The end of each of a robot arm's three wrist joints must be closed over a circuit board, against dust, splashes and knocks, and a fitter must get in from outside with one small key. Heights count from the flat rim of the joint's cover ring, 78.7 mm across: a foam gasket on it is squeezed to 1 mm, a tongue 74.4 mm across stands 2 mm up inside it, three pillars with M2.5 threads end at 3.1 mm, 120 degrees apart and 32 mm off the axis, and tied wires near the middle reach 6.2 mm; in the last joint a 2 mm light ring on the gasket and a 2 mm board on the pillars lift the piece. People work beside the arm, so edges must be rounded and screw heads sunk; 1,500 are needed a year.

At 1,500 a year a mould pays, and PC-ABS takes knocks well, so this is a moulded shell with 2 mm walls, 1.6 mm round the screw recesses, painted silver. It is parted on its rim, and the side leans 2 degrees so that it leaves the mould.

The wall drops round the tongue with 0.15 mm of play, which centres it on the gasket; in the last joint it stands on the light ring instead. The top stands 10.5 mm above the cover ring and clears the wires by about 2 mm. It is slightly crowned, with a 7 mm radius round the edge, and carries a low square pad.

Three recesses, 7 mm wide, sink the screw heads. A nylon washer under each head, 6 mm across and 0.5 mm thick, seals the screw's hole against splashes. Their floors are 2 mm thick and land on the pillars, or on the board that lies on them, so the pillars set how far the foam is squeezed. Each recess runs out through the side and widens upward, so it needs no slide in the mould.

People beside the arm can touch the mouths of the recesses and the outline of the pad, which would be sharp if only the cap's outer edge were rounded. Both have a radius of 0.5 mm. The recess floors meet their walls in a radius of 0.3 mm, so that the round runs unbroken about each mouth; that leaves 6.4 mm of flat floor for the 6 mm washer.

The part in FreeCAD (millimetres):

```python
"""Small cap. z = 0 is the joint's centre; the cover ring's flat rim, from which the brief counts heights, is at z = 59.5."""

import math

import FreeCAD as App
import Part
from FreeCAD import Vector

CLEARANCE = {2: 2.4, 2.5: 2.9, 3: 3.4, 4: 4.5, 8: 9}
SEAM_SLANT = 24
BEAD_PROUD = 1.3
COLLAR_DRAFT, CAP_DRAFT = 0.7, 2
CAP_ROUND, FLOOR_ROUND = 0.5, 0.3  # of the edges that a hand can touch, and round a recess's floor, clear of the washer
GASKET_GAP = 1
BOARD = 1.6
POST_ANGLES = (60, 180, 300)  # cap screws and the standoffs under them, from the side port

d = 80
seam_z, collar_top, top = 26, 59.5, 70
cover_wall, cap_corner, relief, post_r, post_m, recess_d = 2, 7, 37, 32, 2.5, 7
relief_turn = 45
sleeve_end = 3
carrier = 5
board_post, cap_post = 33, 20  # lengths of the hexagon spacers

carrier_back = sleeve_end + carrier
board_z = carrier_back + board_post
post_top = board_z + BOARD + cap_post
collar_foot = seam_z - (d / 2 + BEAD_PROUD) * math.tan(math.radians(SEAM_SLANT))
cap_r = d / 2 - (collar_top - collar_foot) * math.tan(math.radians(COLLAR_DRAFT))

Z = Vector(0, 0, 1)


def around(radius, angles, z=0):
    return [App.Rotation(Z, angle).multVec(Vector(radius, 0, z)) for angle in angles]


def outline(centres, radius, z):
    """A closed line round equal circles, whose centres run counterclockwise."""
    edges = []
    lift = Vector(0, 0, z)
    for i, centre in enumerate(centres):
        before, after = centres[i - 1], centres[(i + 1) % len(centres)]
        start = math.degrees(math.atan2(centre.y - before.y, centre.x - before.x)) - 90
        end = math.degrees(math.atan2(after.y - centre.y, after.x - centre.x)) - 90
        end = start + (end - start) % 360
        edges.append(Part.makeCircle(radius, centre + lift, Z, start, end))
        side = Vector(math.cos(math.radians(end)), math.sin(math.radians(end)), 0) * radius
        edges.append(Part.makeLine(centre + side + lift, after + side + lift))
    return Part.Wire(edges)


def tapered(centres, radius, z, height, taper):
    end_radius = radius - height * math.tan(math.radians(taper))
    return Part.makeLoft([outline(centres, radius, z), outline(centres, end_radius, z + height)], True, True)


def relief_pad(size, z):
    """A square pad with rounded corners, 1.5 high."""
    corners = around((size / 2 - 1.5) * math.sqrt(2), [relief_turn + 45 + 90 * i for i in range(4)])
    return tapered(corners, 1.5, z, 1.5, 20)


def cap_section(inset):
    """Half of the cap's crowned outline, inset from its outside."""
    foot, crown, r = collar_top + GASKET_GAP, top - 0.3 - inset, cap_r - inset
    draft = math.radians(CAP_DRAFT)
    corner_x = r - (crown - 1 - foot) * math.tan(draft)
    crown_r = (corner_x ** 2 + 1) / 2
    corner_r = cap_corner - inset
    rim, peak = Vector(r, 0, foot), Vector(0, 0, crown)
    middle = Vector(0, 0, crown - crown_r)

    # The corner's round touches the drafted wall and the crown
    out = Vector(math.cos(draft), 0, math.sin(draft))
    up = Vector(-math.sin(draft), 0, math.cos(draft))
    reach = (rim - middle).dot(out) - corner_r
    centre = middle + out * reach + up * math.sqrt((crown_r - corner_r) ** 2 - reach ** 2)
    away = (centre - middle).normalize()
    wall_end = centre + out * corner_r
    crown_end = middle + away * crown_r

    return Part.Face(Part.Wire([
        Part.makeLine(peak, Vector(0, 0, foot)),
        Part.makeLine(Vector(0, 0, foot), rim),
        Part.makeLine(rim, wall_end),
        Part.Arc(wall_end, centre + (out + away).normalize() * corner_r, crown_end).toShape(),
        Part.Arc(crown_end, middle + (away + Z).normalize() * crown_r, peak).toShape(),
    ]))


def screw_recesses(z, width):
    recess = tapered([Vector(post_r, 0, 0), Vector(post_r + 12, 0, 0)], width / 2, z, top - z + 1, -3)
    recess = recess.makeFillet(FLOOR_ROUND, [e for e in recess.Edges if e.CenterOfMass.z < z + 0.01])
    return Part.makeCompound([recess.rotated(Vector(0, 0, 0), Z, angle) for angle in POST_ANGLES])


def cap():
    room = cap_section(cover_wall).revolve(Vector(0, 0, 0), Z, 360)
    room = room.fuse(relief_pad(relief - 1, top - cover_wall - 1.5)).removeSplitter()
    room = room.cut(screw_recesses(post_top, recess_d + 3)).removeSplitter()

    part = cap_section(0).revolve(Vector(0, 0, 0), Z, 360)
    part = part.fuse(relief_pad(relief + 1, top - 1.5)).removeSplitter()
    part = part.makeFillet(CAP_ROUND, [e for e in part.Edges if e.CenterOfMass.z > top - 0.01])
    part = part.cut(screw_recesses(post_top + cover_wall, recess_d)).removeSplitter()
    # Each mouth is one smooth line, so the round runs on from its inner end all the way about it
    inner_ends = [Part.Vertex(place) for place in around(post_r - recess_d / 2, POST_ANGLES, top)]
    part = part.makeFillet(CAP_ROUND, [min(part.Edges, key=lambda e: e.distToShape(end)[0]) for end in inner_ends])
    part = part.cut(room)
    for place in around(post_r, POST_ANGLES, post_top - 1.5 * cover_wall):
        part = part.cut(Part.makeCylinder(CLEARANCE[post_m] / 2, 3 * cover_wall, place))
    return part.removeSplitter()


result = cap()
Part.show(result)
```
